This part carries the nodding head of an exhibit figure above its chest, and hides the drive and wiring that climb to it.

Datum: middle of the head's axle; y along the axle, x forward, z up.
- Axle: 12 mm, fixed here, with flats on top from 22 to 32 mm on each side. Spacer tubes of 16 mm fill the 44 mm between and continue outside 32 mm.
- Chest plate: top at z = −206, with a 35 mm hole and four M4 clearance holes at radius 23.5, on the x and y axes.
- A pushrod, 4 mm thick and up to 16 mm wide, rises inside at y = 0 and leaves to the rear, below and behind the axle's spacer, anywhere above z = −49 as the head nods. Three 2.5 mm leads climb beside it.
- A finger guard with a 60.5 mm bore hangs from this part, top at z = −41, two screws at radius 34.4, at 32° and 212° from x towards y.
- Load: 300 N down on the axle.
- Ten a year; visible.

A tube with a fork on top fits the job, and both come out of one aluminium bar: turned and bored first, then the fork milled. A welded fork would have to be bored again to get the axle square.

The bore is 35 mm, to match the chest plate and pass rod and leads together. At 60 mm outside the wall is 12.5 mm, enough for the four M4 threads in its lower end without a foot flange. The 300 N is trivial for that section.

The cheeks run from 22 to 32 mm, exactly between the spacer tubes, so the axle's end clamp goes through them without bending them. An M5 thread from the top of each lets a set screw bear on the axle's flat.

A 12 mm wide slot below the fork lets the 4 mm rod swing out to the rear. The collar of 38 mm radius, 7 mm thick, takes the guard's two screws. Black paint hides the rest.

The part in build123d (millimetres):

```python
"""Neck."""

import math
from collections import namedtuple
from build123d import *

def polar(r, angle, about=(0, 0)):
    return about[0] + r * math.cos(math.radians(angle)), about[1] + r * math.sin(math.radians(angle))


def ring(r, count, start=0):
    return [polar(r, start + 360 * k / count) for k in range(count)]


def grid(x, y, about=(0, 0)):
    return [(about[0] + i * x, about[1] + j * y) for i in ((-1, 1) if x else (0,)) for j in ((-1, 1) if y else (0,))]


CHEST_Z = (850, 1030)
CHEST_T = 5
HEAD_AT = (-30, 0, 1241)
NECK_D, NECK_BORE, NECK_FORK, NECK_SLOT, NECK_SCREWS, NECK_L = 60, 35, (22, 32), (6, 49.5), ring(23.5, 4), HEAD_AT[2] - CHEST_Z[1] - CHEST_T
GUARD_SCREWS = ring(34.4, 2, 32)
NECK_FLANGE = (38, -41, -34)
AXLE_D = 12
CUT = Mode.SUBTRACT
PITCH = {2: 0.4, 3: 0.5, 4: 0.7, 5: 0.8, 6: 1, 8: 1.25, 10: 1.5}  # ISO metric coarse
Bore = namedtuple("Bore", "at along d depth kind through pitch counter sink")
BORES, TURNED = [], []  # hole chart and lathe profiles of the piece last built


def block(x0, x1, y0, y1, z0, z1, mode=Mode.ADD):
    with Locations(((x0 + x1) / 2, (y0 + y1) / 2, (z0 + z1) / 2)):
        Box(abs(x1 - x0), abs(y1 - y0), abs(z1 - z0), mode=mode)


def half_section(profile, plane):
    """A closed profile (radius, height) about the plane's z; a third number is the radius of the arc that ends there."""
    with BuildSketch(Plane(plane.origin, plane.x_dir, -plane.y_dir)) as sketch:
        with BuildLine():
            for a, b in zip(profile, [*profile[1:], profile[0]]):
                RadiusArc(a[:2], b[:2], -b[2]) if len(b) == 3 else Line(a[:2], b)
        make_face()
    return sketch.sketch


def turned(profile, plane=Plane.XY, mode=Mode.ADD):
    TURNED.append(profile)
    revolve(half_section(profile, plane), Axis(plane.origin, plane.z_dir), mode=mode)


def drill(spots, along, d, depth, kind="drill", through=True, pitch=None, counter=None, sink=0):
    """Holes from the spots: "drill", "size" (never left to the laser), "ream" or "tap"; counter is a counterbore (diameter, depth), sink a countersink's diameter."""
    pitch = pitch or (PITCH[d] if kind == "tap" else 0)
    mouth = [(counter[0] / 2, 0), (counter[0] / 2, counter[1]), (d / 2, counter[1])] if counter else [(sink / 2, 0), (d / 2, (sink - d) / 2)] if sink else [(d / 2, 0)]
    core = round(d - pitch, 1) / 2
    floor = [(0, depth)] if through else [(core, depth), (core, depth + 3 * pitch), (0, depth + 3 * pitch + 0.6 * core)] if pitch else [(0, depth + 0.3 * d)]
    tool, tools = Solid.revolve(Face(Wire.make_polygon(flank([(0, 0), *mouth, (d / 2, depth), *floor], 0))), 360, Axis.Z), []
    for spot in spots:
        plane = Plane(spot, z_dir=along)
        tools.append(plane * tool)
        BORES.append(Bore(tuple(plane.origin), tuple(plane.z_dir), d, depth, kind, through, pitch, counter, sink))
    add(tools, mode=CUT)


def level(points, z):
    return [(x, y, z) for x, y in points]


def flank(points, y):
    return [(x, y, z) for x, z in points]


def cheek(r, root, waist, y0, y1, blend=3.2):
    """A round head that tapers to its root at z = -root, and blends into the collar there."""
    touch = math.degrees(math.acos(r / math.hypot(waist, root)) - math.atan2(root, waist))
    foot = waist + blend / math.tan(math.radians(90 + touch) / 2) + 0.2
    half = [(foot, -root - 1), (foot, -root), (waist, -root), polar(r, touch)]
    with BuildSketch(Plane.XZ.offset(-y0)) as sketch:
        with BuildLine():
            Polyline(*[(-x, z) for x, z in half[::-1]], *half)
            ThreePointArc(polar(r, touch), (0, r), polar(r, 180 - touch))
        make_face()
        fillet([sketch.vertices().sort_by_distance((x, -root, 0))[0] for x in (-waist, waist)], blend)
    extrude(sketch.sketch, y1 - y0, dir=(0, 1, 0))


r, bore, (inner, outer) = NECK_D / 2, NECK_BORE / 2, NECK_FORK
flange, under, root = NECK_FLANGE
with BuildPart() as part:
    turned([(bore, -NECK_L), (r - 1, -NECK_L), (r, 1 - NECK_L), (r, under), (flange, under), (flange, root), (bore, root)])
    cheek(16, -root, 16, inner, outer)
    cheek(16, -root, 16, -outer, -inner)
    block(-40, 40, -NECK_SLOT[0], NECK_SLOT[0], -NECK_SLOT[1], -30, CUT)  # room for the pushrod
    drill([(0, outer, 0)], (0, -1, 0), AXLE_D, 2 * outer, "ream")
    drill(level(grid(0, sum(NECK_FORK) / 2), 16), (0, 0, -1), 5, 12, "tap")
    drill(level(NECK_SCREWS, -NECK_L), (0, 0, 1), 4, 12, "tap", False)
    drill(level(GUARD_SCREWS, root), (0, 0, -1), 3.2, root - under)

result = part.part
```
